A robot's neck turns the head ±60° and must take 27 N upward when a child lifts the robot by its head. None of that may reach the servo. One a year. Heights from the thrust washer's top, in mm; x sideways, y rearward from the turning axis.

- Washer: 49 outside, 39 bore.
- Screwed keeper round it: 49.4 bore, then a lip of 45.8 bore, underside at 2.2, top at 4.2.
- Servo horn: top at 3.4; 7 mm hub, one arm 4 wide reaching 14 from the axis. An M2 screw goes in from above through a spacer, 4 across and 3 long, under an 8 mm washer.
- Head shell: underside at 37.4 with a 40.4 opening. Its halves clamp at x = ±13.5, height 50.4, on faces at y = -2 and 2.15, by 2.9 screws. Each face has a 5.7 recess, 1.4 deep; the right one is a slot.

The lifting load has to leave the neck before the servo feels it. A 49 mm flange, 2 mm thick, runs under the keeper's lip with 0.2 mm of play. The horn's pocket and the floor under the screw's washer each leave 0.4 mm, so the flange always meets the lip first. At its root it is sheared by only 27 / (π x 45 x 2) = 0.1 MPa.

The horn keys into the pocket with 0.25 mm of side play, so it passes torque alone.

Above the flange the neck is a tube 45 mm across with a 1.8 mm wall. A 40 mm spigot centres the head shell, and two tabs rise inside it for the clamping screws. Stubs of 5.4 mm on both faces of each tab carry the shell's load.

It is printed in PLA standing on the thrust face, which comes out flat; the tabs' undersides climb at 47° from the wall and their stubs jut out only 1.2 mm, so it needs no supports.

CAD program (build123d, mm):

```python
"""Neck. z counts from the table that the robot stands on: the thrust washer's top is at z = 345.6."""

import math
from build123d import *

SIDES = (1, -1)  # left, right
CUT = Mode.SUBTRACT
Y = Vector(0, 1, 0)
Z = Vector(0, 0, 1)
WALL = 1.8
SEAM_Y, SEAM_GAP = 2, 0.3  # between front and back halves
CLEAR = {2: 2.4, 2.2: 2.6, 2.9: 3.4, 3: 3.4}
FIT = 0.3
SPIGOT_D = 5.4
SPIGOT_H = 1.2
HEAD = ((383, 25, 27, 25, 2.6), (389, 30, 33, 30, 2.8), (402, 32, 37, 34, 2.8), (418, 32, 36, 35, 2.6), (432, 28, 31, 32, 2.4), (443, 20, 23, 24, 2.2), (448, 12, 14, 15, 2), (450, 5, 6, 6, 2))
EAR_FRONT, SEAM_BACK = -2, SEAM_Y + SEAM_GAP / 2  # faces of the tabs that the halves clamp
BRIDGE_TOP = 334
NECK_D, NECK_Z, WASHER = 45, 345.6, (49, 39, 1)
NECK_FLOAT, NECK_SLEEVE = 0.4, (4, 2.2, 3)  # the neck floats on its horn, so that its weight alone presses the washer
NECK_FLANGE = 2
NECK_PLAY = 0.2
HEAD_SCREWS = [(s * 13.5, 396) for s in SIDES]
MICRO_LUG_Z = 18.5
MICRO_HORN_TOP = 33.5
MICRO_ARM = 14
NECK_SERVO_Z = BRIDGE_TOP - MICRO_LUG_Z


def pegs(starts, way, d, length, mode=Mode.ADD):
    """A cylinder from each start along way: a boss, or with CUT a hole."""
    with Locations(*[Plane(origin=start, z_dir=way) for start in starts]):
        Cylinder(d / 2, length, align=(Align.CENTER, Align.CENTER, Align.MIN), mode=mode)


def cones(starts, way, d, end_d, length, mode=Mode.ADD):
    with Locations(*[Plane(origin=start, z_dir=way) for start in starts]):
        Cone(d / 2, end_d / 2, length, align=(Align.CENTER, Align.CENTER, Align.MIN), mode=mode)


def spigots(starts, way, d=SPIGOT_D, length=SPIGOT_H):
    """A pilot with a chamfered end from each start along way."""
    pegs(starts, way, d, length - 0.4)
    cones([Vector(start) + way * (length - 0.4) for start in starts], way, d, d - 0.8, 0.4)


def at_y(y, spots):
    return [(x, y, z) for x, z in spots]


def outline(points, plane=Plane.XY, r=0):
    """A sketch of one polygon, its corners rounded by r."""
    if sum(a[0] * b[1] - a[1] * b[0] for a, b in zip(points, [*points[1:], points[0]])) < 0:
        points = points[::-1]
    with BuildSketch(plane) as sketch:
        Polygon(*points, align=None)
        if r:
            fillet(sketch.vertices(), r)
    return sketch.sketch


def micro_horn_pocket(plane, play=0.15):
    """The micro servo's horn keys into this; plane is the pocket's roof, its x along the arm."""
    with BuildSketch(plane) as pocket:
        Circle(3.55 + play)
        with Locations((MICRO_ARM / 2 - 1, 0)):
            SlotOverall(MICRO_ARM + 2.1 + 2 * play, 4 + 2 * play)
    extrude(pocket.sketch, amount=-4, mode=CUT)
    pegs([plane.origin], plane.z_dir, CLEAR[2], 4, CUT)


def tab_spigots(screws, behind, bore):
    """Through the tabs that a shell clamps: the screws' holes, a spigot in front of each, and two behind for the back half."""
    spigots(at_y(EAR_FRONT, screws), -Y)
    spigots(at_y(SEAM_BACK, behind), Y)
    pegs(at_y(EAR_FRONT - SPIGOT_H, screws), Y, bore, SEAM_BACK - EAR_FRONT + 2 * SPIGOT_H, CUT)


r, chin, horn = NECK_D / 2, HEAD[0][0], NECK_SERVO_Z + MICRO_HORN_TOP
floor = horn + NECK_SLEEVE[2] - NECK_FLOAT
with BuildPart() as neck:
    revolve(outline([(0, NECK_Z), (r, NECK_Z), (r, chin), (r - 2.5, chin), (r - 2.5, chin + 3), (r - 4.5, chin + 3), (r - 4.5, chin - 2), (r - WALL, chin - 6), (r - WALL, floor), (0, floor)], Plane.XZ), Axis.Z)
    pegs([(0, 0, NECK_Z)], Z, WASHER[0], NECK_FLANGE)  # runs under the keeper
    chamfer([e for e in neck.edges().filter_by(GeomType.CIRCLE) if e.radius > r + 1], 0.3)
    for x, z in HEAD_SCREWS:  # tabs that the helmet's halves clamp
        s = math.copysign(1, x)
        tab = [(s * (r - 1), chin - 16), (s * (r - 1), chin - 1), (s * (r - 3), chin - 1), (s * (r - 3), z + 5), (x - s * 5, z + 5), (x - s * 5, chin - 2)]
        extrude(outline(tab, Plane.XZ.offset(-EAR_FRONT)), amount=EAR_FRONT - SEAM_BACK)
    tab_spigots(HEAD_SCREWS, HEAD_SCREWS, CLEAR[2.9])
    micro_horn_pocket(Plane((0, 0, horn + NECK_FLOAT), Y, Z), NECK_PLAY + 0.05)
    pegs([(0, 0, horn)], Z, NECK_SLEEVE[0] + 2 * FIT, 5, CUT)

result = neck.part
```
